Design the input pinion of a two-stage planetary reducer. It passes the motor's torque from a coupling to three planets.

Datum: the face of the first planet carrier, z toward the motor.
- Planets: 32 teeth, module 0.8, 20°, on a radius of 19.2 mm. Their teeth lie between z = 0.5 and 11.9 mm. The ratio needs 16 teeth on the pinion.
- Reducer wall: a 22 mm bore from z = 12.4 to 32.4 mm.
- Shaft seal for a 19 mm shaft: z = 32.4 to 39.4 mm. The pinion is pushed in through it from the motor's side.
- Coupling: 19 mm bore from z = 43.4 mm, with a 6 mm key, 14 mm long, centred at z = 52.4 mm. The motor's shaft ends at z = 62.4 mm.

Torque is 2.4 N m rated and 7.1 N m peak, at 3,000 rpm, in grease. The pinion has no bearing of its own. 200 are needed a year.

Sixteen teeth of module 0.8 give a tip diameter of only 14.4 mm, less than the 19 mm shaft, so gear and shaft can be one piece. It is turned from 42CrMo4, keyseated and hobbed; then the teeth and the seal's track are induction hardened, the track to at least 45 HRC. The lip rubs there at 3 m/s, so the track is plunge-ground to 18.98 mm; the fine spiral left by turning could pump grease past the lip.

At peak torque each of three meshes carries 7.1 / 0.0064 / 3 = 370 N. The teeth run 13.2 mm, past both ends of the planets. Three evenly spaced meshes balance their side forces, so the coupling alone can hold the pinion.

Behind the teeth a neck of 10.4 mm, just below the root, lets the hob run out. It is the weakest section: 7.1 N m twists it to 32 N/mm².

The small end goes through the seal first. A cone from 16 to 18.98 mm then opens the lip without cutting it. The shaft ends 1 mm short of the motor's.

The part in build123d (millimetres):

```python
"""First sun. The carrier's face, the brief's datum, lies at z = 0.6 here."""

import math
from dataclasses import dataclass
from build123d import *

def sin(a):
    return math.sin(math.radians(a))


def cos(a):
    return math.cos(math.radians(a))


def tan(a):
    return math.tan(math.radians(a))


def polar(r, a):
    return r * cos(a), r * sin(a)


@dataclass
class Turned:
    """A round piece along z from start. A step is (diameter, end) or, for a cone, (diameter, diameter, end)."""

    start: float
    outside: list
    inside: list = ()
    edge: float = 0.5

    @property
    def end(self):
        return self.outside[-1][-1]

    def line(self, steps, side):
        """The (r, z) corners of the outside (side 1) or the bore (-1), with the square edges chamfered."""
        points, z = [], self.start
        for k, step in enumerate(steps):
            r0, r1, z1 = step[0] / 2, step[-2] / 2, step[-1]
            rise = side * (r0 - steps[k - 1][-2] / 2) if k else math.inf
            fall = side * (r1 - steps[k + 1][0] / 2) if k + 1 < len(steps) else math.inf
            c0, c1 = (min(self.edge, max(h, 0)) if r0 else 0 for h in (rise, fall))
            slope = (r1 - r0) / (z1 - z)
            points += [(r0 - side * c0, z), (r0 + slope * c0, z + c0), (r1 - slope * c1, z1 - c1), (r1 - side * c1, z1)]
            z = z1
        return [p for k, p in enumerate(points) if k == 0 or math.dist(p, points[k - 1]) > 1e-6]

    def section(self):
        bore = self.line(self.inside or [(0, self.end)], -1)
        return Face(Wire.make_polygon([(r, 0, z) for r, z in self.line(self.outside, 1) + bore[::-1]]))


MODULE = 0.8
BACKLASH = 0.06
SUN_TEETH = (16, 20)
BUSH_L = (12, 20)
END_PLAY = 0.2
RING_Z = (-41, 13)
CARRIER_TOP = RING_Z[1] - BUSH_L[0] - 2 * END_PLAY
SUN_1_TEETH = (CARRIER_TOP + END_PLAY, 14)
SUN_1 = Turned(SUN_1_TEETH[0], [(MODULE * (SUN_TEETH[0] + 2), 29), (16, 18.98, 32.5), (18.98, 62)], edge=0.3)  # the cone leads it through the seal
SUN_1_NECK = (10.4, SUN_1_TEETH[1], SUN_1.outside[0][1] - SUN_1_TEETH[1])  # where the hob runs out
KEY_W = 6
KEY_SEAT = 3.5
SUN_KEY = (19, 53, 14)


def groove(d, z, width, outside=80):
    """Cuts a ring groove between two diameters."""
    low, high = sorted((d, outside))
    revolve(Turned(z, [(high, z + width)], [(low, z + width)], 0).section(), Axis.Z, mode=Mode.SUBTRACT)


def flank(teeth, tip, root, thinner, steps):
    """(radius, angle from the tooth's middle) along a 20 degree involute flank, from root to tip."""
    pitch = MODULE * teeth / 2
    base, low, high = pitch * cos(20), pitch - root * MODULE, pitch + tip * MODULE

    def angle(r):
        roll = math.acos(min(base / r, 1))
        return math.degrees((math.pi * MODULE / 2 - thinner) / (2 * pitch) + tan(20) - math.radians(20) - math.tan(roll) + roll)

    first = max(low, base)
    return [(r, angle(r)) for r in [low] * (low < base) + [first + (high - first) * k / steps for k in range(steps + 1)]]


def tooth_gaps(teeth, z):
    """The gaps of a spur gear that has a tooth on +x."""
    side = [(r, 180 / teeth - a) for r, a in flank(teeth, 1.3, 1.25, BACKLASH, 2)]
    left, right = ([(*polar(r, s * a), z) for r, a in side] for s in (1, -1))
    edges = [Edge.make_three_point_arc(*p[-3:]) for p in (left, right)] + [Edge.make_line(*p[:2]) for p in (left, right) if len(p) > 3]
    gap = Face(Wire(edges + [Edge.make_line(left[k], right[k]) for k in (0, -1)]))
    return [gap.rotate(Axis.Z, (k + 0.5) * 360 / teeth) for k in range(teeth)]


def gear(shape, teeth, z0, z1):
    with BuildPart() as part:
        revolve(shape.section(), Axis.Z)
        extrude(tooth_gaps(teeth, z0), z1 - z0, dir=(0, 0, 1), mode=Mode.SUBTRACT)
    return part.part


def make_key(shaft, middle, length):
    with BuildPart() as part:
        with BuildSketch(Plane.YZ.offset(shaft / 2 - KEY_SEAT)):
            with Locations((0, middle)):
                SlotOverall(length, KEY_W, rotation=90)
        extrude(amount=KEY_W)
    return part.part


with BuildPart() as part:
    add(gear(SUN_1, SUN_TEETH[0], *SUN_1_TEETH))
    groove(*SUN_1_NECK)
    add(make_key(*SUN_KEY), mode=Mode.SUBTRACT)

result = part.part
```
